An adjustable link holds the tool head of a concrete levelling robot upright, and each end of its steel tube, 18 mm outside and 14 mm inside, needs a threaded end that is welded on. A rod end with an M12 thread 22 mm deep screws on there, its face 22 mm from the tube's end, with a 6 mm locknut in between; the link pulls or pushes with about 0.85 kN, without bending. The head's pitch is trimmed at this thread, the link acts 237 mm from the head's pivot, wet slurry is about, and 400 are needed a year.

The piece has three sections: a plug for the tube, a collar for the weld and a stud for the rod end.

The plug is 13.8 mm across and 12 mm long, so it slides into the 14 mm bore and keeps the stud in line while it is welded. The collar matches the tube's 18 mm and has a 2 mm chamfer.

The M12 stud ends 40 mm from the tube. The rod end therefore takes 18 mm of thread, 1.5 diameters, and keeps 4 mm in hand. Between collar and rod end 16 mm remain, so the locknut can back off by 10 mm. Half a turn moves the link 0.875 mm, which tilts the head by 0.2°.

A 9.4 mm relief lets the thread run out before the collar. It is the weakest section, at 850 / 69 = 12 MPa, so S235 is enough, and it welds well to the tube. The stud is turned from bar in two chuckings.

CAD program (OpenSCAD, mm):

```openscad
// Link stud.

$fn = 96;

LINK_D = 18;
LINK_STUD_L = 22;
CHAMFER = 0.5;

LINK_WALL = 2;
STUD_PLUG_R = LINK_D / 2 - LINK_WALL - 0.1;
STUD_COLLAR = 6;
STUD_END = LINK_STUD_L + 18;
STUD_RELIEF = [9.4, 3];  // diameter, length
LINK_STUD = [
    [STUD_PLUG_R - CHAMFER, -12],
    [STUD_PLUG_R, CHAMFER - 12],
    [STUD_PLUG_R, 0],
    [LINK_D / 2, 0],
    [LINK_D / 2, STUD_COLLAR - 2],
    [LINK_D / 2 - 2, STUD_COLLAR],
    [STUD_RELIEF[0] / 2, STUD_COLLAR],
    [STUD_RELIEF[0] / 2, STUD_COLLAR + STUD_RELIEF[1]],
    [6, STUD_COLLAR + STUD_RELIEF[1]],
    [6, STUD_END - 1.3],
    [4.7, STUD_END]
];

// Revolves corners [radius, z] about z.
module spin(profile) {
    rotate_extrude()
        polygon(profile);
}

// With a pin out, half a turn of the rod end on this thread trims the head's pitch by 0.2 degrees.
module link_stud() {
    spin(concat([[0, LINK_STUD[0][1]]], LINK_STUD, [[0, STUD_END]]));
}

link_stud();
```
